- Purpose: guides the rear of a sliding lock pin, limits how far it pulls out, and holds the switch that reports it withdrawn.
- Datum: the back face of a steel bracket, square to the pin's axis.
- Pin: a collar 19.8 across and 6 long, then a 13.9 stem. The stroke is 18. Pushed in, the collar rests on the datum face.
- Switch: M5 × 0.5, range 1.5 mm. It points at the collar from below and must see it only when withdrawn, so 21 mm behind the datum. On its way in the pin reaches its lock eye after 6 mm, and by then the switch must have lost the collar.
- The pin's knob comes within 102 mm of the datum when pushed in.
- A cheek of the bracket stands 25 mm to the right of the axis, seen from the knob, over the first 32 mm.
- The bracket has two M4 threads, 11 deep, opposite each other on a 37 mm circle round the axis. The upper one lies 45° from straight up, on the side away from the cheek.
- Load: a hard pull by hand. Indoor use.
- Yearly need: 36.

The collar needs its own length plus the stroke, 6 + 18 = 24 mm, so a 20 mm bore goes 24 deep and its floor is the stop for pulling out. From there a reamed 14 mm bore guides the stem for 73 mm, with 0.1 mm of play. That length keeps the pin from tilting in the hand. The barrel ends at 97, 5 mm short of the knob.

The flange is 46 across, which leaves 2 mm to the cheek. It is 26 thick because the switch's thread lies in it: at 21 mm from the face an M5 hole ends at 23.5. When the pin has moved 6 mm, the collar spans 12 to 18 and has left the switch.

Behind the flange the body drops to 28 mm. Two M4 screws run through the flange on a 37 mm circle. Their 4.5 mm holes let the barrel shift 0.25 mm each way, and the stem has only 0.05 mm, so the pin centres the barrel: the screws are tightened with the pin in place and sliding freely. It is turned from C45 bar, then drilled, and blackened for indoor use.

CAD program (CadQuery, mm):

```python
"""Lock barrel. z = 0 is the datum face and z runs away from the bracket; x points up, so the switch's hole is at -x."""

import cadquery as cq

CLEARANCE = {3: 3.4, 4: 4.5, 5: 5.5, 6: 6.6, 8: 9, 10: 11, 12: 13.5, 16: 18}

PIN_STROKE = 18
PIN_SETBACK = 2
LOCK_GAP = 4
LOCK_WALL = 24
SENSE_X = 45
COLLAR_D = 20
COLLAR_T = LOCK_GAP + PIN_SETBACK
STEM_D = 14
FLANGE_D = 46
FLANGE_T = 26
NECK_D = 28
LENGTH = 97
EDGE = 0.5

flange_r, neck_r = FLANGE_D / 2, NECK_D / 2
collar_r, stem_r = COLLAR_D / 2, STEM_D / 2
step = PIN_STROKE + COLLAR_T

# The half section, anticlockwise, with its outer corners chamfered.
barrel = (
    cq.Workplane("XZ")
    .polyline([
        (collar_r + EDGE, 0),
        (flange_r - EDGE, 0),
        (flange_r, EDGE),
        (flange_r, FLANGE_T - EDGE),
        (flange_r - EDGE, FLANGE_T),
        (neck_r, FLANGE_T),
        (neck_r, LENGTH - EDGE),
        (neck_r - EDGE, LENGTH),
        (stem_r + EDGE, LENGTH),
        (stem_r, LENGTH - EDGE),
        (stem_r, step + EDGE),
        (stem_r + EDGE, step),
        (collar_r, step),
        (collar_r, EDGE),
    ])
    .close()
    .revolve(360, (0, 0), (0, 1))
)

barrel_holes = (
    cq.Workplane("XY")
    .polarArray(37 / 2, 45, 360, 2)
    .circle(CLEARANCE[4] / 2)
    .extrude(FLANGE_T)
)

sense_tap = (
    cq.Workplane("YZ", origin=(-flange_r, 0, SENSE_X - LOCK_WALL))
    .circle(5 / 2)
    .extrude(14)
)

result = barrel.cut(barrel_holes).cut(sense_tap)
```
